Behind the saddle of a lathe's back spindle lie rails, ball screw, coupling and motor. A roof that travels with the saddle shall keep oil and chips off rails, screw and coupling. Datum: the ball screw's axis and the saddle's rear face when retracted; x forward, y to the rear of the machine, z up, in mm.
- The saddle moves 320 forward and 2 back, at 32 m/min.
- Saddle's rear face: M5 threads at y ±77, z 46.
- Standing still: rails up to y ±97, z 17, on a face at z −5; coupling x −143 to −93; motor x −317 to −176, top z 50; its bracket, top z 52; on the motor two sockets 24 across, at x −299 and −257, z 0, whose straight plugs reach y 117.
- A plate on the saddle overhangs at z 60.
- Machine's left wall: x −498.
- Width limits: y −109 and 110.
- 300 a year.

The length follows from the stroke. With the saddle 320 forward, the cover must still reach back over the coupling, which begins at x −143. At 468 long its end is then at −148, 5 mm beyond. Fully back, it stops 28 mm short of the left wall.

The height is just as tight: the sheet lies between z 56 and 58, 4 above the motor bracket and 2 below the overhanging plate. So the cover is a flat roof of 2 mm DC01, laser cut, bent and painted. Its sides come down 58 mm, to 5 above the face that carries the rails, and stiffen it lengthwise. At that depth all along, the side at y 106 to 108 would strike the motor's plugs when the saddle comes back, as they reach y 117 and stand up to 12 mm above its lower edge. So that side is cut up to z 16 over its rear 235 mm; it clears the plugs by 4 and still ends 1 below the top of the rails. With the saddle forward, 102 mm of the rear rail's flank then lie open to the side, from the rail's end at x −15 to x 87, and the carriages' own wipers must keep clean the part they run on. The rear end stays open, as an end wall would strike the motor on the way forward.

A flange 21 high at the front is screwed to the saddle and carries everything. The cover weighs 2.37 kg, so 23 N × 226 mm = 5.2 N m bend the sheet there. Over 205 mm of width that is 38 N/mm², which leaves room for the jolts of rapid moves.

CAD program (CadQuery, mm):

```python
"""Z2 tail cover, in the machine's coordinates: the brief's datum lies at x 500, y 695, z 895."""

import math
import cadquery as cq

SHEET = 2
SADDLE_TOP = 955
X2_SADDLE_Y0 = 586
X2_SADDLE_Y1 = 805
CLEARANCE = {3: 3.4, 4: 4.5, 5: 5.5, 6: 6.6, 8: 9, 10: 11, 12: 13.5, 16: 17.5}

BEND = 2 * SHEET  # outside radius
TOP = SADDLE_TOP - 2
X0, X1 = 32, 500 - BEND  # flat part of the sheet
Y0, Y1 = X2_SADDLE_Y0 + 2 + BEND, X2_SADDLE_Y1 - 2 - BEND


def lip(start, out, along, length, height):
    """A lip bent down from the edge of the sheet, 1 short at each end."""
    s, c = math.sin(math.pi / 4), 1 - math.cos(math.pi / 4)
    inside = BEND - SHEET
    return (
        cq.Workplane(cq.Plane(origin=start, xDir=out, normal=along))
        .workplane(offset=1)
        .moveTo(0, 0)
        .threePointArc((BEND * s, BEND * c), (BEND, BEND))
        .lineTo(BEND, height)
        .lineTo(BEND - SHEET, height)
        .lineTo(BEND - SHEET, BEND)
        .threePointArc((inside * s, SHEET + inside * c), (0, SHEET))
        .close()
        .extrude(length - 2)
    )


# Goes with the saddle, and roofs rails, screw and coupling behind it over the whole stroke
piece = (
    cq.Workplane("XY", origin=(X0, Y0, TOP - SHEET))
    .box(X1 - X0, Y1 - Y0, SHEET, centered=False)
    .union(lip((X0, Y0, TOP), (0, -1, 0), (1, 0, 0), X1 - X0, 58))
    .union(lip((X1, Y0, TOP), (1, 0, 0), (0, 1, 0), Y1 - Y0, 21))
    .union(lip((X1, Y1, TOP), (0, 1, 0), (-1, 0, 0), X1 - X0, 58))
)

Z2_TAIL_SCREWS = (
    cq.Workplane("YZ", origin=(500 - SHEET, 0, 0))
    .pushPoints([(618, 941), (772, 941)])
    .circle(CLEARANCE[5] / 2)
    .extrude(SHEET)
)

# The rear side is cut up to 16 above the datum, and passes over the motor's plugs
PLUG_WAY = cq.Workplane("XY", origin=(X0, Y1, 890)).box(235, 10, 21, centered=False)

result = piece.cut(Z2_TAIL_SCREWS).cut(PLUG_WAY)
```
